Along a therapy glove's finger, air bellows meet each other or their feed tube over hard bases on the cloth, and this cap closes over each meeting point and keeps the air fittings from lifting out; 280,000 are needed a year. Measured from the cloth under its middle, the base's plate is 14 mm long and 15 wide, lies between 1.1 and 2.6 mm high and overhangs a foot 12.6 mm long. The necks, 8.6 mm across with 10 mm beads, run along the finger 9.5 mm up; the folds, 17 mm across, begin 8.5 mm to either side, the first bead starts 1.6 mm inside them, and the fittings reach 14.7 mm high. The base itself takes the bellows' push of up to 24 N.

With the push carried by the base, the cap only has to hold down, so it can snap on without screws or glue. That matters at 280,000 a year.

It is an ABS bridge, 17 mm long to fill the space between the folds and 15 mm wide. At 18.5 mm high it stands 0.5 mm above the folds, so a finger laid on its back rests on blocks, not on bellows.

The end walls are 1.4 mm thick and fit on the plain neck outside the first bead. A slot 8.9 mm wide at the necks' axis and 9.4 mm at its foot lets them straddle the necks, and the 10 mm beads can't pass it.

A lip at the foot of each wall reaches 0.6 mm under the plate. Springing over it bends the wall beside the slot. If all of that falls on the slot's 13 mm of height, the strain is 1.5 x 1.4 x 0.6 / 13² = 0.7%, which ABS stands.

Both sides are open, so the mould draws sideways, and one slide from below forms the slot.

CAD program (CadQuery, mm):

```python
"""Block. A cap, open at both sides, that straddles the necks and snaps under its base."""

import math
import cadquery as cq

DRAFT = 1
SINK = 0.3  # how far a seam draws a hard piece into the cloth
NECK_D = 8.6
BLOCK_L, BLOCK_W, BLOCK_H, BLOCK_WALL, BLOCK_ROOF = 17, 15, 18.5, 1.4, 1.8
CHAIN_Z = 9.5  # the chain's axis over the cloth
FOOT_H, CATCH, PLAY = 1.1, 0.7, 0.1  # block base and its snap


def neck_slot(x0, x1):
    half = NECK_D / 2 + PLAY / 2
    return (
        cq.Workplane("YZ", origin=(x0, 0, 0))
        .polyline([(-half - 0.5, -5), (half + 0.5, -5), (half, CHAIN_Z + half), (-half, CHAIN_Z + half)])
        .close()
        .extrude(x1 - x0)
        .edges("|X and >Z")
        .fillet(half - 0.2)
    )


out, inner, under = BLOCK_L / 2, BLOCK_L / 2 - BLOCK_WALL, BLOCK_H - BLOCK_ROOF

side = (
    cq.Workplane("XZ")
    .moveTo(out, SINK)
    .lineTo(out, BLOCK_H - 0.7)
    .tangentArcPoint((-0.7, 0.7))
    .lineTo(-out + 0.7, BLOCK_H)
    .tangentArcPoint((-0.7, -0.7))
    .lineTo(-out, SINK)
    .lineTo(-inner + 0.2, SINK)
    .lineTo(-inner + CATCH, FOOT_H - 0.45)
    .lineTo(-inner + CATCH, FOOT_H - 0.05)
    .lineTo(-inner, FOOT_H - 0.05)
    .lineTo(-inner, under - 0.5)
    .tangentArcPoint((0.5, 0.5))
    .lineTo(inner - 0.5, under)
    .tangentArcPoint((0.5, -0.5))
    .lineTo(inner, FOOT_H - 0.05)
    .lineTo(inner - CATCH, FOOT_H - 0.05)
    .lineTo(inner - CATCH, FOOT_H - 0.45)
    .lineTo(inner - 0.2, SINK)
    .close()
    .val()
)

# the side narrows from the middle to both open ends
inset = BLOCK_W / 2 * math.tan(math.radians(DRAFT / 2 + 0.1))
end = side.offset2D(-inset, "intersection")[0].translate(cq.Vector(0, -BLOCK_W / 2, 0))
cap = cq.Workplane(obj=cq.Solid.makeLoft([side, end], True)).mirror("XZ", union=True)

rounded = (
    cq.Workplane("XY", origin=(0, 0, -5))
    .box(2 * BLOCK_L, BLOCK_W, BLOCK_H + 0.05 + 5, centered=(True, True, False))
    .edges("|X and >Z")
    .fillet(1.2)
)

result = cap.intersect(rounded).cut(neck_slot(-BLOCK_L, BLOCK_L))
```
